- The middle 200 mm of a survey boat's hull, y = 200 to 400; z = 80 is the bottom, x = 0 the centre line.
- Half widths at bottom, z = 100 and z = 190: 52, 63, 91 in front; 87, 100, 100 behind. Pins of 4 mm join the neighbours at z = 88: x = ±36 in front, ±72 behind. The front compartment stays sealed off; behind, wiring needs 150 mm of width above z = 110. Four leads are held at that wall: 3.4 mm at x = 91, z = 148 and 170; at x = −91, 4 mm at z = 148 and 3.2 mm at z = 170.
- Deck skirt, 2.4 thick, stands on z = 190.
- Through the bottom at y = 280: sounder M16 at x = 0; probe M10 at x = −42, with 14 mm of stem for wall, 2 mm washer and 5 mm nut; socket M16 with flats 14 apart at x = 42.
- Payload, 0.5 kg: M4 at x = ±40, y = 325 and 375, from below.
- Electronics tray: M3 at x = ±63, y = 328 and 380, underside z = 94.
- Side floats have 6.4 mm holes right through their 1.2 mm backs at y = 360, z = 170.
- Grounding: 500 N up at y = 252, through a glued-on fairing.
- Ten a year; bed 250 × 210 mm.

Most of the work here is in the bottom, which carries three fittings, a payload and the grounding load. The tub is PETG, printed keel down and sealed with epoxy; walls are 2.6 mm below and 2.4 mm at the sides.

The fittings clamp on seats 6 mm thick. The probe's stem leaves 14 − 2 − 5 = 7 mm, so that is nearly all it allows. The socket's hole has two flats to stop it turning.

Payload inserts sit in bosses 12.6 mm high with holes 10 mm deep. The 2.6 mm left above them keeps the skin closed.

The 500 N is shared by the front bulkhead at y = 200 and a rib at y = 311: about 266 and 234 N. A pointed hole lets bilge water through the rib.

The after wall is an open frame, 3.6 mm thick, with a passage 174 mm wide. Notches in it hold the leads. Cones 2 mm high on the sides locate the floats.

CAD program (FreeCAD, mm):

```python
"""Hull middle."""

import math
import FreeCAD as App
import Part
from FreeCAD import Vector

KEEL_Z, BILGE_Z = 80, 100
CHINE_Z, SEAM_Z, BAND_Z, DECK_Z = 145, 190, 200, 212
LENGTH, TRANSOM_X = 580, 90  # the transom is upright and carries the thrusters
SIDE_X, SIDE_FROM, SIDE_TO = 100, 290, 545  # the flat sides that carry the sponsons
FLAT_SIDE = [(SIDE_X, SIDE_FROM), (SIDE_X, SIDE_TO)]
QUARTER = [*FLAT_SIDE, (TRANSOM_X, LENGTH)]
FLOOR_X, FLOOR_END = 87, 562  # the flat of the bottom
GUNWALE = (30, 28, [(88, 173), *QUARTER])
HULL_LINES = {
    KEEL_Z: (90, 8, [(46, 185), (FLOOR_X, SIDE_FROM), (FLOOR_X, SIDE_TO), (82, FLOOR_END)]),
    BILGE_Z: (71, 8, [(56, 182), *QUARTER]),
    CHINE_Z: (30, 8, [(72, 178), *QUARTER]),
    SEAM_Z: GUNWALE,
    BAND_Z: GUNWALE,
}
WALL, SIDE_WALL = 2.6, 2.4  # bottom and bow; topsides abaft the bow and the deck's skirt, six whole beads
THIN = 2  # height of the cones on the sides
FIT = 0.2
LEAD_IN = 0.5
FORE_CUT, AFT_CUT = 200, 400  # the hull is bonded from three sections that fit the printer
BULKHEAD, FRAME = 1.4, 3.6  # each section's half of the bonded wall
FRAME_OPENING = [(79, 97), (87, 105), (87, DECK_Z)]
CLIP_X, CLIP_HEIGHTS, CLIP_HOLE, CLIP_THROAT = 91, (148, 170), 4.4, 0.7  # notches in the frame that hold the leads; throat as a share of the hole
LIMBER = [(5, 0), (5, 2), (0.5, 7.5)]  # a pointed arch that lets water from the stern through the frame to the leak sensor
LIP_H, LIP_T = 5, 2  # the deck sits over this lip
DOWEL_D, DOWEL_L, DOWEL_Z, DOWEL_BLOCK = 4, 12, 88, (10, 9, 12)
DOWELS = {FORE_CUT: 36, AFT_CUT: 72}  # joint: distance from the centre line
PEG_D, PEG_Z, PEG_Y = 6, 170, 360  # cones that locate the sponsons
INSERT_L, INSERT_D = {3: 5, 4: 8}, {3: 4, 4: 5.6}  # brass heat-set inserts: length, and the hole that their maker asks for
INSERT_ROOM = 2  # hole below an insert
BOSS_D = {3: 9, 4: 11}
PANEL_PLAY = 0.2  # in the holes for the fittings' M10 and M16 threads
FITTING_SEAT, SEAT_LAND = 6, 7  # thickness of the bottom under a nut, and the flat round the hole
M12_BARREL = 16
M12_FLATS = 14
CABIN_LEAD_D = 3.2
RIB_T = 2.2  # thickness of the rib across the bottom
WEB_FRAME = [(SIDE_X - 1, 140), (SIDE_X - 3, 140), (82, 112), (58, 108), (42, 93)]
TRAY_Z = 94
TRAY_Y = 354
TRAY_SCREWS = [(x, y) for x in (63, -63) for y in (-26, 26)]  # a driver reaches them through the hatch
SOUNDER_AT = (0, 280)
PROBE_AT, PAYLOAD_SOCKET_AT = (-42, 280), (42, 280)  # a further sensor plugs into that socket from outside
FAIRING_FRAME_Y = 311  # a frame inside carries the fairing's after end, and the bulkhead its fore end
PAYLOAD_Y = 350  # four blind M4 inserts in the bottom carry that sensor, near the centre of mass
PAYLOAD_HOLES = [(x, PAYLOAD_Y + y) for x in (40, -40) for y in (-25, 25)]
CHARGE_LEAD_D = 4
UP = Vector(0, 0, 1)
DOWN = Vector(0, 0, -1)
SIDES = (1, -1)
FAR = 1000


def both(half):
    """An outline from its port half."""
    return [*half, *[(-x, y) for x, y in reversed(half)]]


def moved(points, at):
    return [(x + at[0], y + at[1]) for x, y in points]


def hull_plan(z, inset=0):
    """The hull's outline at any height, between two of its lines."""
    low, high = max(h for h in HULL_LINES if h <= z), min(h for h in HULL_LINES if h >= z)
    mix = lambda a, b: a if low == high else a + (b - a) * (z - low) / (high - low)
    (y0, r0, side0), (y1, r1, side1) = HULL_LINES[low], HULL_LINES[high]
    centre, radius = mix(y0, y1), mix(r0, r1)
    side = [(mix(a[0], b[0]), mix(a[1], b[1])) for a, b in zip(side0, side1)]
    x, y = side[0]
    angle = math.atan2(y - centre, x) - math.acos(radius / math.hypot(x, y - centre))
    tangent = (radius * math.cos(angle), centre + radius * math.sin(angle))
    points = [Vector(px, py, z) for px, py in both([tangent, *side])]
    bow = Part.Arc(points[-1], Vector(0, centre - radius, z), points[0]).toShape()
    outline = Part.Wire([*Part.makePolygon(points).Edges, bow])
    if inset:
        outline = Part.Face(outline).makeOffset2D(-inset, 2).Wires[0]
    return outline


def lofted(outlines):
    return Part.makeLoft(list(outlines), True, True)


def between(body, start, end):
    """The part of a body between two stations."""
    return body.common(Part.makeBox(FAR, end - start, FAR, Vector(-FAR / 2, start, -FAR / 2)))


def cross_plate(half, y, thickness):
    """A plate across the hull, centred on a station, from the port half of its outline in x and z."""
    points = [Vector(px, y - thickness / 2, pz) for px, pz in both(half)]
    return Part.Face(Part.makePolygon(points + points[:1])).extrude(Vector(0, thickness, 0))


def insert_hole(d, point, way):
    """Blind hole for a heat-set insert, from a point into the part, with its lead-in."""
    hole = Part.makeCylinder(INSERT_D[d] / 2, INSERT_L[d] + INSERT_ROOM, point, way)
    return hole.fuse(Part.makeCone(INSERT_D[d] / 2 + 0.3, INSERT_D[d] / 2, 0.3, point, way))


BLIND_BOSS = INSERT_L[4] + INSERT_ROOM + WALL  # no insert pierces the skin
TRAY_POSTS = moved(TRAY_SCREWS, (0, TRAY_Y))
LIP_TOP, LIP_INSIDE = SEAM_Z + LIP_H, SIDE_WALL + FIT + LIP_T


def hull_skin():
    hull = lofted(hull_plan(z) for z in (KEEL_Z, BILGE_Z, CHINE_Z, SEAM_Z))
    lip = lofted([hull_plan(SEAM_Z, SIDE_WALL + FIT), hull_plan(LIP_TOP - 1, SIDE_WALL + FIT), hull_plan(LIP_TOP, SIDE_WALL + FIT + LEAD_IN)])
    return hull.fuse(lip).removeSplitter()


def hull_room(side):
    levels = [(KEEL_Z + WALL, WALL + 0.2), (BILGE_Z, WALL + 0.2), (BILGE_Z + 4, side), (CHINE_Z, side), (SEAM_Z - 6, side), (SEAM_Z, LIP_INSIDE), (BAND_Z, LIP_INSIDE)]
    return lofted(hull_plan(z, inset) for z, inset in levels)


# An open tub with a wall at each joint
tub = between(hull_skin(), FORE_CUT, AFT_CUT)
tub = tub.cut(between(hull_room(SIDE_WALL), FORE_CUT + BULKHEAD, AFT_CUT - FRAME))
solids, holes = [], []

# The after wall is an open frame
frame_cut = 2 * (FRAME + 1)
holes.append(cross_plate(FRAME_OPENING, AFT_CUT, frame_cut))
holes.append(cross_plate(moved(LIMBER, (0, KEEL_Z + WALL)), AFT_CUT, frame_cut))
for side, heights, hole in ((1, CLIP_HEIGHTS, CLIP_HOLE), (-1, CLIP_HEIGHTS[:1], CHARGE_LEAD_D), (-1, CLIP_HEIGHTS[1:], CABIN_LEAD_D)):
    for z in heights:
        x, y, throat = side * CLIP_X, AFT_CUT - frame_cut / 2, CLIP_THROAT * hole
        holes.append(Part.makeCylinder(hole / 2, frame_cut, Vector(x, y, z), Vector(0, 1, 0)))
        holes.append(Part.makeBox(2 * FRAME, frame_cut, throat, Vector(x - 2 * FRAME if side > 0 else x, y, z - throat / 2)))

# Dowels at both joints
for cut, way in ((FORE_CUT, 1), (AFT_CUT, -1)):
    for s in SIDES:
        x = s * DOWELS[cut]
        y = cut if way > 0 else cut - DOWEL_BLOCK[1]
        solids.append(Part.makeBox(*DOWEL_BLOCK, Vector(x - DOWEL_BLOCK[0] / 2, y, KEEL_Z + 1)))
        mouth, inward = Vector(x, cut, DOWEL_Z), Vector(0, way, 0)
        sink = DOWEL_D / 2 + LEAD_IN
        holes.append(Part.makeCylinder((DOWEL_D + FIT) / 2, DOWEL_L / 2 + 0.4, mouth, inward))
        holes.append(Part.makeCone(sink, 0, sink, mouth, inward))

# Posts for the tray, with M3 inserts
for x, y in TRAY_POSTS:
    solids.append(Part.makeCylinder(BOSS_D[3] / 2, TRAY_Z - KEEL_Z - 1, Vector(x, y, KEEL_Z + 1)))
    holes.append(insert_hole(3, Vector(x, y, TRAY_Z), DOWN))

# Seats for through-hull fittings
for (x, y), thread in ((SOUNDER_AT, 16), (PROBE_AT, 10)):
    solids.append(Part.makeCylinder(thread / 2 + SEAT_LAND, FITTING_SEAT, Vector(x, y, KEEL_Z)))
    holes.append(Part.makeCylinder((thread + PANEL_PLAY) / 2, FITTING_SEAT, Vector(x, y, KEEL_Z)))

# Blind M4 inserts from below
for x, y in PAYLOAD_HOLES:
    solids.append(Part.makeCylinder(BOSS_D[4] / 2, BLIND_BOSS, Vector(x, y, KEEL_Z)))
    holes.append(insert_hole(4, Vector(x, y, KEEL_Z), UP))

for s in SIDES:
    solids.append(Part.makeCone(PEG_D / 2, PEG_D / 2 - THIN, THIN, Vector(s * SIDE_X, PEG_Y, PEG_Z), Vector(s, 0, 0)))

# A rib across the bottom and up both bilges, with a limber hole; it ends 1 inside the skin
web = cross_plate([(FLOOR_X - 1, KEEL_Z + 1), (SIDE_X - 1, BILGE_Z + 1), *WEB_FRAME], FAIRING_FRAME_Y, RIB_T)
solids.append(web.cut(cross_plate(moved(LIMBER, (0, KEEL_Z + 1)), FAIRING_FRAME_Y, 2 * RIB_T)))

# The seat of an M12 socket and its keyed hole
socket = Vector(*PAYLOAD_SOCKET_AT, KEEL_Z)
flats = M12_FLATS + PANEL_PLAY
solids.append(Part.makeCylinder(M12_BARREL / 2 + SEAT_LAND, FITTING_SEAT, socket))
barrel = Part.makeCylinder((M12_BARREL + PANEL_PLAY) / 2, FITTING_SEAT, socket)
holes.append(barrel.common(Part.makeBox(flats, FAR, FAR, socket - Vector(flats / 2, FAR / 2, FAR / 2))))

middle = tub.multiFuse(solids).removeSplitter()
for hole in holes:
    middle = middle.cut(hole)

result = middle.removeSplitter()
Part.show(result)
```
